A glass solar laminate, 142 x 163 x 3 mm, has to be fixed in the 3.5 mm deep front pocket of a moulded ABS tray, its face flush with the tray's rim. With the origin in the laminate's middle and y up the slope, the tray's back carries a hinge lug at (0, -28.5) and a battery box centred on (0, 36.5), whose gasket groove reaches in to 50.7 mm either side of that centre in x and 40.7 mm in y; solder tabs pass through the tray within 5 x 8 mm either side of (41, 30), and the cell in the box should stay cooler than the glass. Wind may pull 12 N on the face, and the joint sees hot sun and frost for years.

Glass and ABS expand differently: over half the length, 81.5 mm × 70 × 10⁻⁶ × 40 °C is about 0.23 mm. A rigid glue line would be strained hard by that, so I use double-sided acrylic foam, which shears. The pocket leaves 3.5 - 3 = 0.5 mm for it, and that is its thickness.

The tape covers the laminate's whole outline apart from one window of 96 × 74 mm, centred behind the battery box. The window leaves an air gap between hot glass and cell, and the solder tabs pass through it. It stops 2.7 mm short of the gasket groove at the sides and 3.7 mm at the ends, so the glass still stiffens the tray under the gasket, as it does under the lug.

The remaining 160 cm² carries 12 N at under 0.001 MPa. One stroke of a steel-rule die cuts outline and window, with 2 mm corners.

CAD program (OpenSCAD, mm):

```openscad
// Bonding tape. Closed-cell foam, adhesive on both faces. Through it the glass stiffens the tray under the lug and the gasket;
// its window leaves air between the hot glass and the cell

$fn = 96;

LAMINATE_W = 142;
LAMINATE_L = 163;
TAPE_WINDOW = [96, 74];
TAPE_T = 0.5;
BOX_Y = 36.5;
PAD_R = 2;

module rounded_rect(size, r) {
    offset(r = r)
        offset(delta = -r)
            square(size, center = true);
}

module window() {
    translate([0, BOX_Y])
        rounded_rect(TAPE_WINDOW, PAD_R);
}

module tape() {
    linear_extrude(height = TAPE_T)
        difference() {
            rounded_rect([LAMINATE_W, LAMINATE_L], PAD_R);
            window();
        }
}

tape();
```
